Behind the skirt's hem we need a seat for an ultrasonic sensor. The skin has two 14 mm holes, 24 mm apart on a level line; take the point midway between them, on the skin's inner face, as zero. The sensor is a board 34 high x 44 wide with two 16 mm transducers, also 24 apart, standing 10.5 mm off it, and 3.2 mm holes 13 mm above and below its middle. The transducers must look straight out through the holes. The skin is painted ABS, nearly flat at some spots and curved to about 100 mm radius at the tightest corner; no fixings may show outside. The sensor weighs 10 g and must be replaceable. Eight a robot, 320 a year.

No fixings outside means bonding to the skin, so the holder is a solid little block, 34 x 46 mm and 14 deep, with a broad front face for adhesive. That face is crowned to 65 mm radius, rounder than the skin at any spot, so it bears along its middle and never on its ends. The ends stand off about 1.5 mm in the tightest corner and over 4 mm at the flattest spots; a gap-filling adhesive, rated for 5 mm, makes up the difference, which lets one shape serve all eight places.

The depth comes from the skin's curve. At a transducer's outer edge, 20 mm from the middle, the skin has fallen back 2 mm in the tightest corner. With the board on the rear face, the transducers end 3.5 mm behind zero and stay 1.5 mm clear of it.

They sit in 16.4 mm bores. Two 2.3 mm pilot holes in the back take thread-forming screws, so the sensor comes off alone. Sintered PA12 gives crown, bores and pilots in one step without a tool.

CAD program (OpenSCAD, mm):

```openscad
// Sonar holder. It lies on its back: x runs up the skin, y along the level line through both holes, z outward.

$fn = 96;
eps = 0.01;

SONAR_PITCH = 24;
PILOT = 2.3;  // for 2.9 mm thread-forming screws

SONAR_DEEP = 14;
SONAR_SCREWS = [[-13, 0], [13, 0]];

module body() {
    rotate([90, 0, 90])
        linear_extrude(34, center = true)
            intersection() {
                translate([-23, -SONAR_DEEP]) square([46, SONAR_DEEP + 1]);
                // crowned rounder than the skin at any spot, so that it bears along its middle
                translate([0, -65]) circle(d = 130, $fn = 360);
            }
}

difference() {
    body();

    for (y = [-SONAR_PITCH / 2, SONAR_PITCH / 2])
        translate([0, y, -19]) cylinder(d = 16.4, h = 20);

    for (p = SONAR_SCREWS)
        translate([p[0], p[1], -SONAR_DEEP - eps]) cylinder(d = PILOT, h = 10 + eps);
}
```
